Background: a welded cubic vacuum box, 430 mm outside, needs its bottom wall.

Requirements, with sizes from the middle of the cube:
- Front wall: the floor butts on its inner face at 205 mm.
- Door wall, on the left: the floor butts on its inner face at 207 mm.
- Rear wall and right wall stand on the floor; their outer faces are at 215 mm, flush with the floor's edges.
- Two 35 mm square skids run front to back underneath, centred 126 mm left and right, and are stitch welded on.
- Load: full vacuum inside, 0.101 MPa from below, about 17 kN.
- The seams with the four walls must be vacuum tight. Their bevels are filled from inside, their roots fused from outside and dressed by hand.
- The inside is wiped with alcohol and stays unpainted. Outer edges must be safe to handle.
- 40 a year.

The floor is a flat plate with no ports, so it is laser cut from 304, which needs no paint inside.

Thickness follows from the air load. Taken as clamped over 414 mm, 8 mm plate sees 0.308 × 0.101 × 414² / 8² = 83 MPa, well under the roughly 205 MPa yield of 304. The skids act as ribs and lower that further, but I don't count on them.

The outline is 422 × 420 mm. It runs out to the cube's faces at the rear and right, where the other walls stand on it, and stops short at the front and left, where it butts. Those two butting edges are bevelled 45° on the inside, 6 mm deep, leaving a 2 mm root. The weld can then fill most of the thickness from inside. Fusing the root from outside makes up the full 8 mm, which the 83 MPa counts on, as it peaks at these edges. The two free edges get a 4 mm radius outside.

The part in CadQuery (millimetres):

```python
"""Floor, drawn as seen from below.

Its underside lies on z = 0, with the cube's middle above the origin at z = -215.
The inside is towards -z, the door wall (left) towards +x, the rear wall towards +y.
"""

import cadquery as cq

CUBE, EDGE_R = 430, 4
WALL, WINDOW_WALL = 8, 10
ROOT_FACE = 2  # an edge that butts on another plate is bevelled 45 degrees inside, down to this
OUT = CUBE / 2
IN, WINDOW_IN = OUT - WALL, OUT - WINDOW_WALL
FLOOR_PLATE = (-OUT, -WINDOW_IN, IN, OUT)
outline = FLOOR_PLATE
thickness = WALL

left, bottom, right, top = outline
part = (
    cq.Workplane("XY", origin=(left, bottom, -thickness))
    .box(right - left, top - bottom, thickness, centered=False)
    .faces("<Z")
    .edges(">X or <Y")
    .chamfer(thickness - ROOT_FACE)
)

rounded_square = cq.Sketch().rect(CUBE, CUBE).vertices().fillet(EDGE_R)
for plane in ("XY", "XZ", "YZ"):
    part = part.intersect(
        cq.Workplane(plane, origin=(0, 0, -OUT))
        .placeSketch(rounded_square)
        .extrude(CUBE, both=True)
    )

result = part
```
